Room air at 5 to 40 °C enters the condenser of a bench refrigerated bath through a front cover, which users pull off by hand every month to vacuum the fins; mains wiring lies behind it. Measured from the bench, the centreline and the seam where the cover meets the side panels, the air goes on through a frame opening 156 mm wide, from height 42 to 238, and four spring catches at x ±93, heights 30 and 385, take 6 mm balls centred 5 mm behind the seam. The cabinet is 235 mm wide and its skirt ends at height 14.5, the deck's rim hangs above the cover at height 419.3, two M4 studs under the deck at x ±80, 9 mm in front of the seam, end at height 418.8, the cover may stand out 110 mm, a badge of 48 x 18 mm is glued on at x -85, height 387, and we need 3,000 covers a year.

A bowed face, ten air slots and four bosses come out of one mould, in ABS of flame class V0 because mains wiring lies behind. The wall is 3 mm with 1° of draft.

The slots are 205 x 14.7 mm at the back. Together they open 10 x 205 x 14.7 = 30,100 mm², about as much as the 156 x 196 mm opening behind, so the cover hardly throttles the fan. They widen forward with the draft, so only 8 to 9 mm of face is left between two slots. Walls of 2.5 mm run back from the slots' edges and stiffen these long bars, and a rib in the middle halves their span.

The bosses end 12 mm in front of the seam and take screwed-in ball studs. Their holes are cored 15 mm deep at the bottom and 24 mm at the top, where the face is further forward, which leaves 3 to 4 mm of plastic in front of them. Holes of 14 and 22 mm would leave a lump about 5 mm thick at the end of each, against a wall of 3 mm, and it would sink the surface. The top edge is at 418 mm, 1.3 mm under the deck's rim and 0.8 mm under the studs, and the cover pulls straight off.

The part in CadQuery (millimetres):

```python
"""Front panel."""

from math import radians, tan
import cadquery as cq

WALL, RIB, DRAFT = 3.0, 2.5, 1.0  # mouldings
WALL_R = WALL / 2
RIB_R = RIB / 2
BOSS_R = WALL / 4
WIDTH = 235
SKIRT_Z = 14.5
FRONT_TOP, FRONT_BOW, TOP_BEVEL, LOW_BEVEL, TOP_LAND, LOW_LAND = 418, (34, 48), (409, 405), (39, 32), 25, 18
LOUVRES, LOUVRE_W, LOUVRE_H, LOUVRE_PITCH, LOUVRE_Z, LOUVRE_SAG = 10, 205, 14.7, 24, 276.5, 9
LOUVRE_BACK, CENTRE_RIB_DEPTH = 18, 13
BALL_SEAT = 12
BALL_X = 93
BALL_HOLES = {30: 15, 385: 24}  # height: depth of the cored hole, which ends 3 to 4 mm behind the face
FORE = (0, -1, 0)
SIDES = (-1, 1)


def bowed(half_width, sections, inset):
    """A body that swells from a side section (y, z) to a middle one and back."""
    wires = []
    for x, corners in ((-half_width, sections[0]), (0, sections[1]), (half_width, sections[0])):
        wire = cq.Wire.makePolygon([cq.Vector(x, y, z) for y, z in corners], close=True)
        if inset:
            wire = wire.offset2D(-inset, "intersection")[0]
        wires.append(wire)
    return cq.Workplane(obj=cq.Solid.makeLoft(wires))


def front_body(inset=0.0):
    """The front panel's outside, or with an inset the room behind it."""
    slope, past = tan(radians(DRAFT)), 10
    sections = [
        [(past, FRONT_TOP + past * slope), (-TOP_LAND, FRONT_TOP - TOP_LAND * slope), (-bow, top), (-bow, low),
         (-LOW_LAND, SKIRT_Z + LOW_LAND * slope), (past, SKIRT_Z - past * slope)]
        for bow, top, low in zip(FRONT_BOW, TOP_BEVEL, LOW_BEVEL)
    ]
    return (
        cq.Workplane("XZ")
        .rect(WIDTH - 2 * inset, 3 * FRONT_TOP)
        .extrude(60, taper=DRAFT)
        .intersect(bowed(WIDTH / 2 + 1, sections, inset))
        .edges()
        .filter(lambda e: e.Center().y < -1)
        .fillet(WALL_R if inset else 2)
    )


def louvres(grow=0.0):
    """The ten air slots, or grown by a wall the ducts round them; the lowest follows the bevel."""
    x, low = LOUVRE_W / 2 + grow, -LOUVRE_H / 2 - grow
    length = 35
    slots = []
    for k in range(LOUVRES):
        outline = (
            cq.Workplane("XZ", origin=(0, -LOUVRE_BACK, LOUVRE_Z - k * LOUVRE_PITCH))
            .moveTo(x, low)
            .lineTo(x, -low)
            .lineTo(-x, -low)
            .lineTo(-x, low)
        )
        if k == LOUVRES - 1:
            outline = outline.threePointArc((0, low - LOUVRE_SAG), (x, low))
        back = outline.close().val()
        if grow:
            back = back.fillet2D(grow, back.Vertices())
        # the slots widen towards the front
        front = back.offset2D(length * tan(radians(DRAFT)), "intersection")[0]
        slots.append(cq.Solid.makeLoft([back, front.moved(cq.Location((0, -length, 0)))]))
    return cq.Workplane(obj=cq.Compound.makeCompound(slots))


def ball_cone(side, z, r1, r2, length):
    """A cone running forward from a ball seat."""
    return cq.Solid.makeCone(r1, r2, length, cq.Vector(side * BALL_X, -BALL_SEAT, z), cq.Vector(*FORE))


bosses = cq.Compound.makeCompound([ball_cone(s, z, 4, 4.3, 30) for s in SIDES for z in BALL_HOLES])
ball_holes = cq.Compound.makeCompound(
    [ball_cone(s, z, 1.65, 1.45, depth) for z, depth in BALL_HOLES.items() for s in SIDES]
)

# the roots of the ducts' walls on the inside of the front are rounded, and so are those of the ball bosses
room = (
    front_body(WALL)
    .cut(louvres(RIB))
    .edges(cq.selectors.BoxSelector((-108, -50, 41), (108, -30, 290)))
    .fillet(RIB_R)
    .cut(cq.Workplane(obj=bosses))
    .edges()
    .filter(lambda e: abs(abs(e.Center().x) - BALL_X) < 1 and e.Center().y < -26)
    .fillet(BOSS_R)
)

centre_rib = (
    cq.Workplane("XZ", origin=(0, -LOUVRE_BACK, 0))
    .rect(RIB, 2 * FRONT_TOP)
    .extrude(CENTRE_RIB_DEPTH, taper=DRAFT)
)
air = louvres().cut(centre_rib)

panel = front_body().cut(room.add(air)).cut(cq.Workplane(obj=ball_holes))

result = panel
```
